Requirements for the recess in a drone's right flank where the hydrogen nozzle is plugged in. Datum: x from the centreline (right is negative), y aft from the nose tip, z up from the seam; mm.

- Shell: ASA, 1.5 thick, with a 68 hole centred at y 2122, z 48. It leans: the inner face lies at about x -148 at the hole's centre and -140 at its upper edge. The nearest frame inside the shell ends at y 2063.
- The receptacle stands on a flat face at x -84, pointing straight out. It has a 27 hexagon, a 25 body 42 long, and an M16 stud 16 long with a 3 mm nut behind.
- The nozzle needs free room round the body, 60 across.
- A rubber plug closes the recess: body 60 across and 5 deep, flange 63.5 across and 1.5 thick. It must not stand out of the flank.
- The tank's regulator reaches out to x -38 behind it.
- The nozzle pushes with up to 200 N.
- Rain and dust; 10 a year.

The cup has a square axis but must end at a leaning, curved flank. Printing in PA12 gives that trimmed rim without a tool for ten pieces.

The outside is 67.8 mm, a bonding fit in the shell's hole, and the bore is 60 mm for the nozzle, which leaves a wall of 3.9 mm. The floor is 4 mm thick with a 16.5 mm hole for the stud. Treated as a clamped plate, it sees 3 × 200 / (2π × 4²) = 6 MPa under the nozzle's push, far below what PA12 bears. The stud ends at x -68, which leaves 30 mm to the regulator for the pipe.

The cup's hold in the shell calls for a flange. Without one, the push leaves the cup through a glue line only 1.5 mm wide. Taken as a plate with a stiff middle, clamped about 60 mm from the hole's centre, where the nearest frame stands, the skin bends at that line with 0.32 × 200 / 1.5² = 28 MPa. That is more than glue on PA12 can be trusted with, and if it tears, the hydrogen pipe takes the push. So the cup has a flange 88 mm across and 2 mm thick, shaped to the flank and bonded on the outside of the shell. Its lower edge, at z 4, stays just above the seam. The push presses the flange onto the skin, whose stress falls to 0.16 × 200 / 1.5² = 14 MPa. The bending at the hole's edge now goes through printed PA12 instead of glue. It is thinnest in the 1.9 mm wall round the plug's seat, which sees about 0.32 × 200 / 1.9² = 18 MPa and bears it. A flange of 1.5 mm would see 28 MPa at its root.

The plug's seat, 64 mm across, lies at x -136. That is deep enough for the plug's flange to stay under the skin at the upper edge, where the flank leans in most. The cup's own flange stands 2.1 mm proud of the shell, glue included.

A plug with a 60 mm body would neither seal nor stay in: the bore is 60 mm too, and can't be less for the nozzle, so nothing squeezes the rubber. The plug also sits 5 to 16 mm under the skin, where a plain one gives nothing to pull on. Its designer is therefore asked for a body of 61 mm, which the bore squeezes by 1 mm, and, on its lower half, where the skin leaves room, a pull tab up to 10 mm high. The flange of 63.5 mm stays, and fits the seat.

The model, in build123d:

```python
"""Fill cup. The recess in the flank that the filling nozzle goes into; the receptacle stands on its floor."""

import functools
import math
from build123d import *

LEFT, RIGHT = 1, -1
SIDES = (LEFT, RIGHT)
UPPER, LOWER = 1, -1
BASE = (Align.CENTER, Align.CENTER, Align.MIN)
BOND = 0.12  # bond line round frames, ribs and blocks
HULL = [  # inside the shell: y, half width, height, depth
    (100, 39, 37, 40), (140, 50, 52, 50), (280, 83, 99, 79), (450, 115, 149, 99), (700, 145, 201, 119), (1000, 162, 239, 134),
    (1400, 169, 261, 144), (1800, 165, 250, 149), (2200, 149, 213, 147), (2600, 122, 167, 135), (3000, 94, 119, 113),
    (3400, 71, 84, 93), (3800, 55, 63, 75), (4300, 43, 49, 57), (4800, 32, 33, 41), (5230, 11, 11, 12)]
FULLNESS, DRAFT = 0.58, 0.05
CENTRE_WALL = 1.5
HATCH_Y = 420
FILL_PORT, FILL_CUP, FILL_FLOOR_X, FILL_CAP_X = (2122, 48, 68), (60, 64, 4), -84, -136  # y, z, hole; cup: bore, cap seat, floor
FILL_FLANGE = (88, 2)  # across, thickness; bonded on the outside of the shell, it takes the nozzle's push


def facing(origin, z, x=None):
    return Plane(origin, x_dir=x, z_dir=z).location


@functools.cache
def hull_curve():
    return Edge.make_spline([Vector(*row[1:]) for row in HULL], parameters=[row[0] for row in HULL]).geom_adaptor()


def station(y, out=0.0):
    """Half width, height and depth at y, so far outside the shell's inner face."""
    here, ahead, behind = (hull_curve().Value(y + step).Coord() for step in (0, -0.5, 0.5))
    return [size + out * math.hypot(1, b - a) for size, a, b in zip(here, ahead, behind)]


def quarter(wide, high):
    return [(wide, 0), (wide - math.copysign(DRAFT * FULLNESS * high, wide), FULLNESS * high), (FULLNESS * wide, high), (0, high)]


def quarters(y, out, halves, sides=SIDES):
    wide, high, deep = station(y, out)
    return [Edge.make_bezier(*[(x, y, z) for x, z in quarter(side * wide, high if half == UPPER else -deep)]) for half in halves for side in sides]


def closed(*edges):
    """One open run of edges, shut by a straight line."""
    run = Wire(edges)
    return run if run.is_closed else Wire([*edges, Edge.make_line(run @ 1, run @ 0)])


def stations(front, rear):
    count = max(6, round((rear - front) / (45 if front < HATCH_Y else 90)))
    return [front + (rear - front) * k / count for k in range(count + 1)]


@functools.cache
def hull(front, rear, out=0.0, halves=(UPPER, LOWER), sides=SIDES):
    return Solid.make_loft([closed(*quarters(y, out, halves, sides)) for y in stations(front, rear)])


def fill_place(x):
    return facing((x, *FILL_PORT[:2]), (RIGHT, 0, 0))


bore, seat, floor = FILL_CUP
flange, thick = FILL_FLANGE
with BuildPart() as cup:
    with Locations(fill_place(FILL_FLOOR_X)):
        Cylinder(flange / 2, 100, align=BASE)
    add(hull(FILL_PORT[0] - 60, FILL_PORT[0] + 60, CENTRE_WALL + BOND, (UPPER,)), mode=Mode.SUBTRACT)  # leaves the flange, lying on the shell
    with Locations(fill_place(FILL_FLOOR_X + floor)):
        Cylinder(FILL_PORT[2] / 2 - BOND, 100, align=BASE)
        Hole(8.25)
    for x, d in ((FILL_FLOOR_X, bore), (FILL_CAP_X, seat)):
        with Locations(fill_place(x)):
            Cylinder(d / 2, 100, align=BASE, mode=Mode.SUBTRACT)
    add(hull(FILL_PORT[0] - 60, FILL_PORT[0] + 60, CENTRE_WALL + BOND + thick, (UPPER,)), mode=Mode.INTERSECT)

result = cup.part
```
